Twelve separately wound teeth, each a 64 mm stack of these sheets, close into the stator of a ten-pole servo motor; 30.5 million sheets are needed a year. Measured from the motor's axis, the closed ring must gauge 90.1 mm outside for a shrink fit and clear a 57 mm rotor, whose 13.8 mm wide magnets put about 0.95 T in the gap, reversing at 250 Hz at 3,000 rpm. Each tooth carries 25 turns of 1.12 mm wire between 31 and 39.15 mm radius, takes 1.3 mm pegs at 31 and 37.5 mm and a 1.7 mm peg at 41.8 mm, and must slide along a 2 mm pin whose tip is at 43.7 mm.

At 250 Hz solid iron would overheat, so the tooth is built from 0.5 mm M400-50A sheet. Tens of millions a year call for a progressive die, which also clinches each sheet to the next with three lanced tabs.

The tooth is 7.5 mm wide. One magnet's flux then gives about 0.95 × 13.8 / 7.5 = 1.75 T, close to saturation; a wider tooth would take room from the wire. Beside each 1.4 mm peg hole only 6.1 mm is left, and the same flux would need 0.95 × 13.8 / 6.1 = 2.15 T: the iron saturates there, over about 1 mm of the tooth's length, which costs a little torque. The yoke carries half that flux and is 4.2 mm thick at the joints. The shoe spreads to 12.8 mm and leaves openings of 2.3 mm at the bore, since no winding needle has to pass.

A tongue on one side enters a groove in the next tooth and lines up the ring. The bore is 58 mm, for 0.5 mm of clearance. A 2.1 mm groove in the back runs on the pin, and the peg holes have 0.1 mm of play.

The model, in CadQuery:

```python
"""Tooth lamination."""

import math
import cadquery as cq

SHEET = 0.5
TEETH, STATOR_D, STATOR_BORE = 12, 90, 58
STATOR_OVER = 0.1
TOOTH_W, YOKE_X, SHOE_X, SHOE_W, SHOE_SLOPE, SLOT_R = 7.5, 39.5, 30.7, 12.8, 22.5, 0.5
TONGUE_R, TONGUE_W, TONGUE_LEAD = 42.9, 3, 1.2  # its tip leads the joint by 1.2 degrees
RING_PEG_X = 41.8
RING_PEG_HOLE = 1.8
CAP_PEG_X = (31, 37.5)
CAP_PEG_HOLE = 1.4
LOCK_L, LOCK_W, LOCK_RISE, TOOTH_LOCKS = 2.5, 1.2, 8, [(34.2, 0, 90), (42, 5.5, 0), (42, -5.5, 180)]  # lanced tabs (x, y, angle) interlock the sheets
DOWEL, GROOVE_X, GROOVE_PLAY = (2, 5), 43.5, 0.1  # ISO 2338; a groove for it runs along each tooth's back
SECTOR = 360 / TEETH


def polar(radius, degrees):
    return radius * math.cos(math.radians(degrees)), radius * math.sin(math.radians(degrees))


def tan(degrees):
    return math.tan(math.radians(degrees))


def tooth_blank():
    """One twelfth of the stator, along X, with a tongue on one side of its yoke and a groove on the other."""
    half, beyond = SECTOR / 2, STATOR_D / 2 + 3
    tip = SHOE_X - (SHOE_W - TOOTH_W) / 2 * tan(SHOE_SLOPE)

    def side(way):
        return [(STATOR_BORE / 2 - 3, way * SHOE_W / 2), (tip, way * SHOE_W / 2), (SHOE_X, way * TOOTH_W / 2), (YOKE_X, way * TOOTH_W / 2),
                (YOKE_X, way * YOKE_X * tan(half)), polar(TONGUE_R - TONGUE_W / 2, way * half), polar(TONGUE_R, way * half + TONGUE_LEAD),
                polar(TONGUE_R + TONGUE_W / 2, way * half), polar(beyond, way * half)]

    ring = cq.Workplane("XY").circle((STATOR_D + STATOR_OVER) / 2).circle(STATOR_BORE / 2).extrude(SHEET)
    # the winder grips this groove, and it slides on the housing's pin
    groove = (
        cq.Workplane("XY")
        .box(DOWEL[1], DOWEL[0] + GROOVE_PLAY, SHEET, centered=(False, True, False))
        .edges("|Z").fillet(0.3)
        .translate((GROOVE_X, 0, 0))
    )
    return (
        cq.Workplane("XY")
        .polyline(side(-1) + side(1)[::-1]).close()
        .extrude(SHEET)
        .edges("|Z").filter(lambda e: abs(abs(e.Center().y) - TOOTH_W / 2) < 0.01)
        .fillet(SLOT_R)
        .intersect(ring)
        .cut(groove)
        .pushPoints([(RING_PEG_X, 0)]).circle(RING_PEG_HOLE / 2).cutThruAll()
        .pushPoints([(x, 0) for x in CAP_PEG_X]).circle(CAP_PEG_HOLE / 2).cutThruAll()
    )


tab = (
    cq.Workplane("YZ")
    .polyline([(-LOCK_L / 2, 0), (LOCK_L / 2, 0), (LOCK_L / 2, LOCK_L * tan(LOCK_RISE))]).close()
    .extrude(LOCK_W / 2, both=True)
)

result = tooth_blank()
for x, y, angle in TOOTH_LOCKS:
    lock = tab.rotate((0, 0, 0), (0, 0, 1), angle).translate((x, y, 0))
    result = result.cut(lock).union(lock.translate((0, 0, SHEET)))
```
